- Turntable on which a flat sample, up to 40 mm across and 1 mm thick, is coated in high vacuum. Allow 0.1 kg for the sample. It faces up for one source and down for another, and is turned by hand.
- Two spring clips hold the sample. Their M3 screws stand opposite each other, 34 mm from the centre, and their flat feet reach from 29 to 38 mm.
- It turns in an arm 10 mm thick with an 8.1 mm bore. The arm's top is 9 mm below the tilt axis; the sample's seat should lie within 1 mm of that axis, so that tilting hardly shifts the sample.
- An M5 × 8 screw with a 15 mm washer retains it from below, over a wave washer that needs a 0.6 mm gap.
- At the seat's level a fixed screw head comes within 41.4 mm of the turning axis.
- It is heated by the sources. One per machine, 100 a year.

The sample needs a flat seat that turns freely and adds little weight to the end of an arm. I turn disc, shoulder and stem in one piece from a slug of 6061 aluminium. At 16.45 cm³ it weighs about 44 g, and it spreads the sources' heat under the sample.

The disc is 80 mm across. That carries the clips' feet, which end at 38 mm radius, and still passes the fixed screw head by 1.4 mm. It is 3 mm thick, enough for six turns of M3 thread, and the threads go right through, so they trap no air.

Below it, a shoulder 15 mm in diameter and 6.5 mm high rests on the arm. With the disc it puts the seat 9.5 mm above the arm, 0.5 mm from the tilt axis.

The stem is 8 mm in diameter and 10.6 mm long. The retaining washer stops on its end and leaves 0.6 mm for the wave washer, whose friction holds the disc where the hand leaves it.

The M5 thread in the stem is blind. If its core drill stopped two pitches past the thread, the hole would be 9.6 mm deep. Under its 1.2 mm washer the screw fills 6.8 mm of that, and the 0.04 cm³ of air behind it would seep through the thread into the high vacuum. I therefore run the core drill on to 14.6 mm, into the shoulder, where a 2 mm cross hole lets the air out. Its edge lies 1 mm above the arm, so nothing covers it, and a plain screw will do.

The part in CadQuery (millimetres):

```python
"""Work holder."""

import cadquery as cq

HOLDER_D = 80
YOKE_ARM = (-19, -9)
WAVE_GAP = 0.6
FINGER_R = 34
HOLDER_FACE = 0.5
VENT_D = 2
VENT_Z = -7  # in the shoulder, clear of the arm

foot = cq.Workplane("XY", origin=(0, 0, YOKE_ARM[0] - WAVE_GAP))

# A shaft that rises in steps to the holder plate
piece = (
    foot.circle(8 / 2)
    .extrude(YOKE_ARM[1] - YOKE_ARM[0] + WAVE_GAP)
    .faces(">Z")
    .workplane()
    .circle(15 / 2)
    .extrude(HOLDER_FACE - 3 - YOKE_ARM[1])
    .faces(">Z")
    .workplane()
    .circle(HOLDER_D / 2)
    .extrude(3)
)

# A blind M5 thread; its core drill runs on past a cross hole, which lets the air out.
piece = piece.cut(foot.circle(5 / 2).extrude(8))
piece = piece.cut(foot.circle(4.2 / 2).extrude(VENT_Z + VENT_D - YOKE_ARM[0] + WAVE_GAP))
piece = piece.cut(cq.Workplane("YZ", origin=(0, 0, VENT_Z)).circle(VENT_D / 2).extrude(15 / 2 + 1))

piece = (
    piece.faces(">Z")
    .workplane(origin=(0, 0, 0))
    .pushPoints([(0, FINGER_R), (0, -FINGER_R)])
    .hole(3)  # M3
)

result = piece
```
